We need the hollow motor shaft of a robot's wrist joint. It runs at up to 3,030 rpm and carries 0.35 Nm at peak. A Ø12 wire tube passes through it and must not touch. From the output end, z 0:

- seal for Ø15, z -0.8 to 2.2, its lip at z 1.3
- gear's wave generator, bore Ø15.5, z 3 to 11, pressed on
- seal lip for Ø17, z 18.5 to 21.5
- ball bearing 17 × 26 × 5, z 23 to 28, fitted from the output end, past that seal's track
- rotor, bore Ø19.5, z 34.5 to 49.5, bonded
- ball bearing 17 × 26 × 5, z 55.5 to 60.5
- brake spacer, bore Ø17.08, z 60.5 to 67, centred on the end of that bearing's seat
- two 1 mm brake washers between z 67 and 71, bore Ø16.2 with flats 15.25 apart, which must not turn on the shaft
- brake star between those washers, z 68 to 70, round bore Ø16.2, which must turn freely on the shaft
- encoder hub, bore Ø15, from z 71.3, pressed on

Grease at the gear end; the motor must stay dry. 6,000 a year.

Seal lips and bearings decide the material. 42CrMo4 is turned, hardened and then ground, so the lips run on a hard, smooth track. Strength is no issue: at the thin Ø15 end the peak torque gives about 1 MPa.

A Ø13 bore clears the wire tube by 0.5 mm all round and leaves 1 mm of wall at both ends.

The diameters step up from each end to a Ø21.5 collar, against which the rotor is bonded, so every part slides on from its own side. The front bearing has to pass the seal's track. That track is therefore Ø16.9, against Ø17.01 for the bearing's seat; the bearing clears it by about 0.05 mm all round and cannot score it. A lip for Ø17 wants a shaft to h11, Ø16.89 at least, so the track is ground to +0/-0.01 mm. A track of Ø16.8 would give the bearing more room, but be 0.09 mm too thin for the lip, which might then let grease through to the motor. Cones lead onto the track and the bearing seats.

The press fits of wave generator and encoder hub are 0.024 mm on the diameter. Two flats, 15.1 mm apart, key the brake washers. They run out over the hub's Ø15.02 seat without cutting it.

CAD program (build123d, mm):

```python
"""Small motor shaft. Its output end, the brief's z 0, lies at z -47.5 here; z points the same way."""

from types import SimpleNamespace as Sizes
from build123d import *

WRIST_STEP = 94.65
SMALL = Sizes(
    name="Small", r=38.5, wall=3, port_r=37.5, out=48, port=WRIST_STEP - 48, mouth=41, cut=28, blend_top=41,
    rim=3, bolt=3, bolt_length=10, bolt_r=33, bolt_places=10, keyhole=6.8, twist=14, spigot_r=29, align_length=10,
    cap_top=62.5, cap_tilt=5, cap_crown=1.5, cap_edge=10, cap_wall=2, cap_screw_r=31, cap_screws={60: 25, 300: 25, 180: 40},
    gear_size=14, gear_r=35, seat=-22.5, brim=2, race=13, race_r=27, flex_r=18.1, ring_r=25, ring=6,
    gear_screw_r=32, gear_screws=8, gear_screw_length=25, ring_screw_r=22, ring_screws=8, ring_screw_length=16, ring_screw_z=-49.5,
    floor=-13.5, port_end=21, plate_r=28, plate=3, stator_r=25, stack=15, stack_top=2, turns=4, rotor_r=14, slots=12, poles=10, cup_wall=3.5,
    bearing="6803", journal_r=8.5, bearing_r=13, bearing_width=5, body_r=9.75, nose_r=7.5, cam_seat_r=7.75, flats=15.1, press=0.012,
    tube_r=6, tube_bearing="6701", tube_bearing_r=9,
    wave_r=12.85, wave_strip=0.25, seal_width=3, motor_seal_r=11.5, output_seal_r=10.5, brim_seal_r=29.5, spline_seal_r=19.5,
    spring=Sizes(outer=27.7, inner=17.3, strip=0.5, free=1, fitted=0.8, newtons=76), nut_thread=26,
    pin_r=21, pin_angle=150, post_r=24, lead_r=20.5, lead_angle=250, lead_hole=5.5, lead_notch=(7.5, 9), board_r=34, eye_r=30.5,
    plugs={"axis power": (8.5, 16.5, 270), "axis bus": (15.5, 6, 0), "port power": (20.5, 14.5, 270), "port bus": (24, -5.5, 0), "motor": (-1, -24, 90)},  # x, y, angle
)
DECK_UNDER = 8
BRAKE_SEAT = 19.5
FLATS_END = BRAKE_SEAT - 0.5
SHAFT_TOP = 27.8
HUB_SEAT = 23.8
LEAD_IN = 1.5
TRACK_RELIEF = 0.05  # the motor seal's track lies so far under the bearing's bore; its diameter is ground to +0/-0.01, as the lip wants 16.89 at least
RING_PRESS = 0.005
BOND = 0.04
CUT = Mode.SUBTRACT


def around(r, angles, z=0):
    return [Rot(0, 0, a) * Pos(r, 0, z) for a in angles]


def half_section(corners):
    """Corners (r, z), (r, z, chamfer) or (r, z, radius, "round") as a sketch to revolve about z."""
    with BuildSketch(Plane.XZ) as sketch:
        Polygon(*[c[:2] for c in corners], align=None)
        for r, z, *edge in corners:
            if edge:
                (fillet if edge[1:] else chamfer)(sketch.vertices().sort_by_distance((r, z, 0))[0], edge[0])
    return sketch.sketch


def race_end(s):
    return s.seat - s.brim - s.race


def ring_seat(s):
    return race_end(s) - 1 - s.ring


def front_bearing_z(s):
    return s.seat + s.plate - s.bearing_width


def spacer_seat(s):
    return DECK_UNDER + s.bearing_width


def motor_shaft_profile(s):
    """From the output: seal land, wave generator, seal track, front journal, rotor, collar, rear journal, brake star, encoder hub.
    A cone leads onto the track and onto each journal. The front bearing passes the track without touching it."""
    j, bore_r, end, cam_top, front = s.journal_r, s.tube_r + 0.5, ring_seat(s) - s.seal_width, ring_seat(s) + s.ring + 2, s.seat + s.plate
    cam_r, track_r, seat_r, hub_r, rear = s.cam_seat_r + s.press, j - TRACK_RELIEF, j + RING_PRESS, s.nose_r + s.press, spacer_seat(s) + 2
    return [
        (bore_r, end), (s.nose_r, end, 0.5), (s.nose_r, ring_seat(s)), (cam_r, ring_seat(s) + 0.6), (cam_r, cam_top), (j - 0.3, cam_top),
        (track_r, cam_top + LEAD_IN), (track_r, front_bearing_z(s) - LEAD_IN), (seat_r, front_bearing_z(s)), (seat_r, front),
        (s.body_r - BOND, front, 0.3), (s.body_r - BOND, s.stack_top), (s.body_r + 1, s.stack_top), (s.body_r + 1, s.stack_top + 3), (s.body_r, s.stack_top + 3), (s.body_r, DECK_UNDER),
        (seat_r, DECK_UNDER), (seat_r, rear), (j - 0.5, rear + LEAD_IN), (j - 0.5, HUB_SEAT), (hub_r, HUB_SEAT), (hub_r, SHAFT_TOP, 0.3), (bore_r, SHAFT_TOP),
    ]


s = SMALL

with BuildPart() as part:
    revolve(half_section(motor_shaft_profile(s)), Axis.Z)
    with Locations(around(s.flats / 2, (90, 270), FLATS_END)):
        Box(2, s.flats, SHAFT_TOP - FLATS_END, align=(Align.MIN, Align.CENTER, Align.MIN), mode=CUT)

result = part.part
```
